Job: hold a stack of two circuit boards upright at the end of a robot's hull, and pass heat from one of them into the frame.

Datum: the cross-member's underside is z = 0 and its centreline x = 0, with x toward the hull's end and y across.

- Cross-member: four M3 threads from below, at x -2 and 9, y ±33.
- Hull floor: z -4. Screw heads must fit above it.
- Hull screw post: 7.5 across, at x -11, y 22, from the floor up to the cross-member. Its base is 12 across and rises to z -2.3.
- Motor clamp: ends at x 24.
- Boards: four rubber mounts with M3 studs seat on the plane x 28, at y ±37 and z 7.5 and 49.5.
- Heat strap: two M3 screws on the same plane, at y ±12, z 10, bringing in up to 6 W.

The stack weighs 0.12 kg, with its centre at x 45. A thrown robot lands at about 145 g, which makes 170 N up or down.

The same piece serves both ends: 200 a year.

Everything fastens to two planes at right angles, one under the beam and one facing the boards. An L of sheet with a single bend gives both. Aluminium 5052-H32 bends without cracking and carries the heat into the frame.

Thickness follows from the landing. The load hangs 36 mm outside the outer screw line, so 170 N makes 6.1 N m there. Across 82 mm of 2 mm sheet, less two holes, the section is about 50 mm³ and the stress 120 MPa. The alloy yields at about 190.

Under the beam, 2 mm of sheet and a button head of 1.65 mm fit above the floor with 0.35 mm to spare. The sheet ends at x -7, 0.25 mm short of the hull's screw post, and passes 0.3 mm over the post's base. The upright's inner face stands 2 mm clear of the motor clamp. A 56 x 28 mm window in it saves about 8 g. The mount and strap holes are drilled after bending, so the bend's error does not move them.

The part in OpenSCAD (millimetres):

```openscad
// Board tray, drawn about the hull's centre: the brief's datum lies at x 65, z -32.5.

$fn = 96;
eps = 0.01;

WHEELBASE = 190;
AXLE_X = WHEELBASE / 2;
MODULE = 1;
PINION_TEETH = 20;
GEAR_TEETH = 40;
MOTOR_X = AXLE_X - MODULE * (PINION_TEETH + GEAR_TEETH) / 2;
BEAM_T = 8;
BEAM_Z = -28.5;
TRAY_X = 91;
TRAY_T = 2;
TRAY_W = 82;
TRAY_TOP = 22;
TRAY_TOE = 58;
TRAY_SCREWS = [for (x = [-2, 9], y = [-33, 33]) [MOTOR_X + x, y]];
TRAY_WINDOW = [56, 28];
WINDOW_RADIUS = 5;
BOARD_Z = -4;
BOARD_HOLES = [37, 21];
STRAP_SCREWS = [[12, -22.5], [-12, -22.5]];
CLEARANCE = 3.4;

TRAY_Z = BEAM_Z - BEAM_T / 2 - TRAY_T;
TRAY_RADIUS = 2;
heel = TRAY_X + TRAY_T;

function corners(x, y) = [[x, y], [-x, y], [-x, -y], [x, -y]];

function arc(centre, r, from, to, steps = $fn / 4) =
    [for (i = [0:steps])
        let (a = from + (to - from) * i / steps)
        centre + r * [cos(a), sin(a)]];

module bore(d, depth) {
    translate([0, 0, -depth - eps])
        cylinder(d = d, h = depth + 2 * eps);
}

module bent() {
    bend = [TRAY_X - TRAY_RADIUS, TRAY_Z + TRAY_T + TRAY_RADIUS];
    polygon(concat(
        [[TRAY_TOE, TRAY_Z]],
        arc(bend, TRAY_RADIUS + TRAY_T, -90, 0),
        [[heel, TRAY_TOP], [TRAY_X, TRAY_TOP]],
        arc(bend, TRAY_RADIUS, 0, -90),
        [[TRAY_TOE, TRAY_Z + TRAY_T]]
    ));
}

module window() {
    offset(r = WINDOW_RADIUS)
        square([TRAY_WINDOW[0] - 2 * WINDOW_RADIUS, TRAY_WINDOW[1] - 2 * WINDOW_RADIUS], center = true);
}

module tray() {
    difference() {
        rotate([90, 0, 0])
            linear_extrude(TRAY_W, center = true)
                bent();

        for (at = TRAY_SCREWS)
            translate([at[0], at[1], TRAY_Z + TRAY_T])
                bore(CLEARANCE, TRAY_T);

        for (at = concat([for (p = corners(BOARD_HOLES[0], BOARD_HOLES[1])) [p[0], BOARD_Z + p[1]]], STRAP_SCREWS))
            translate([heel, at[0], at[1]])
                rotate([0, 90, 0])
                    bore(CLEARANCE, TRAY_T);

        translate([TRAY_X - eps, 0, BOARD_Z])
            rotate([90, 0, 90])
                linear_extrude(TRAY_T + 2 * eps)
                    window();
    }
}

tray();
```
